Left of the doors, a fixed strip 1284 mm high closes the front of a printer cabinet, hides the frame's corner and carries a 15 kg door, with no screws showing but the hinges'. Taking the middle of the 4 mm door seam, the front face and the strip's lower edge as datum, the frame's front lies 22 mm back, its corner tube's outer side 92 mm to the left and the side panel's inner face 93.5 mm to the left; cross tubes meet the strip at heights of 16.5 to 96.5 and 1242.5 to 1282.5 mm. The hinges' M5 screws sit 16 mm left of the seam at 134.5, 168.5, 1237 and 1271 mm, where the door pulls with 15 x 9.81 x 322 / 1102 = 43 N, and 150 strips are needed a year. Each hinge's two screws thread into a tapped steel plate, 16 x 50 x 5 mm, welded behind the face.

A channel folded from 1.5 mm DC01 sheet covers the corner and reaches the frame on both sides, so it can be welded on where no one sees it. The face is 91.5 mm wide and ends 2 mm from the seam's middle, half the seam.

The flange at the seam is 22 mm deep and ends on the frame's cross tubes. It stands 12.5 mm from the hinge screws, so it backs up the thin face where the door pulls and pushes. The outer flange is 45 mm deep: 22 mm to reach the frame and 23 mm of lap on the corner tube for the weld. It fills the 1.5 mm gap between tube and side panel, which then covers it.

Four 5.5 mm holes pass the hinge screws into the tapped plates, which are welded in before the strip goes on the frame. Laser and press brake need no dedicated tool, which suits 150 a year, and powder coating follows the welding.

CAD program (build123d, mm):

```python
"""Left post."""

from build123d import *

DEPTH = 1400
BACK = DEPTH / 2
T = 1.5
SEAM = 4
LEFT_POST = 95
POST_LAP = 45
BOSS_L = 15
CLEAR = {3: 3.4, 4: 4.5, 5: 5.5, 6: 6.6}  # clearance holes, ISO 273 medium
CASTOR_H = 77
CASTOR_PAD = (80, 30, 15)
FRAME_Y = 678
FRAME_TOP = 1358
BASE_Z = CASTOR_H + CASTOR_PAD[2]
SKIN_Z0, SKIN_Z1 = BASE_Z - BOSS_L - T, FRAME_TOP + T
SKIN_H = SKIN_Z1 - SKIN_Z0
HINGE = 60
HINGE_HOLES = (32, 34)
HINGE_ZS = (227, SKIN_Z1 - HINGE / 2)
XP = (1, 0, 0)
YP = (0, 1, 0)
UP = (0, 0, 1)
CUT = Mode.SUBTRACT
ON_BASE = (Align.CENTER, Align.CENTER, Align.MIN)


def at(point, way=UP, across=None):
    """The place at a point, with its z axis along way and its x axis along across."""
    return Location(Plane(origin=point, x_dir=across or (YP if way[0] else XP), z_dir=way))


def span(length, middle=0):
    return middle - length / 2, middle + length / 2


def boss(d, length, points=((0, 0, 0),), way=UP, mode=Mode.ADD):
    with Locations(*[at(p, way) for p in points]):
        Cylinder(d / 2, length, align=ON_BASE, mode=mode)


def drill(d, depth, points=((0, 0, 0),), way=UP):
    boss(d, depth, points, way, CUT)


def prism(sketch, axis, ends, mode=Mode.ADD):
    """Extrudes a sketch along an axis. Its coordinates are (y, z) along X, (x, z) along Y and (x, y) along Z."""
    plane, way = {"X": (Plane.YZ, XP), "Y": (Plane.XZ, YP), "Z": (Plane.XY, UP)}[axis]
    start = Pos(Vector(way) * min(ends)) * plane.location
    extrude([f.moved(start) for f in sketch.faces()], amount=abs(ends[1] - ends[0]), dir=way, mode=mode)


def outline(points):
    """A closed outline; a third number rounds that corner."""
    corners = [p[:2] for p in points]
    clockwise = sum(a[0] * b[1] - a[1] * b[0] for a, b in zip(corners, corners[1:] + corners[:1])) < 0
    with BuildSketch() as face:
        Polygon(*(corners[::-1] if clockwise else corners), align=None)
        for u, v, r in (p for p in points if len(p) == 3):
            fillet(face.vertices().sort_by_distance((u, v, 0))[0], r)
    return face.sketch


def fold(axis, path, ends, t=T):
    """Sheet with square bends, which lies on the left of the path."""
    ways = [(Vector(b) - Vector(a)).normalized() for a, b in zip(path, path[1:])]
    inward = [Vector(-w.Y, w.X) * t for w in ways]
    shifts = [inward[0], *(a + b for a, b in zip(inward, inward[1:])), inward[-1]]
    far = [(p[0] + s.X, p[1] + s.Y) for p, s in zip(path, shifts)]
    radii = [2 * t if a.cross(b).Z > 0 else t for a, b in zip(ways, ways[1:])]
    near_bends, far_bends = [(*p, r) for p, r in zip(path[1:], radii)], [(*p, 3 * t - r) for p, r in zip(far[1:], radii)]
    prism(outline([path[0], *near_bends, path[-1], far[-1], *far_bends[::-1], far[0]]), axis, ends)


def post(width, side):
    """A front post with its face on y = 0 and its door seam at x = 0."""
    path = [(side * SEAM / 2, BACK - FRAME_Y), (side * SEAM / 2, 0), (side * (width - T), 0), (side * (width - T), POST_LAP)]
    fold("Z", path[::side], (0, SKIN_H))
    drill(CLEAR[5], T, [(side * HINGE_HOLES[0] / 2, 0, z - SKIN_Z0) for mid in HINGE_ZS for z in span(HINGE_HOLES[1], mid)], YP)


with BuildPart() as p:
    post(LEFT_POST, -1)

result = p.part
```
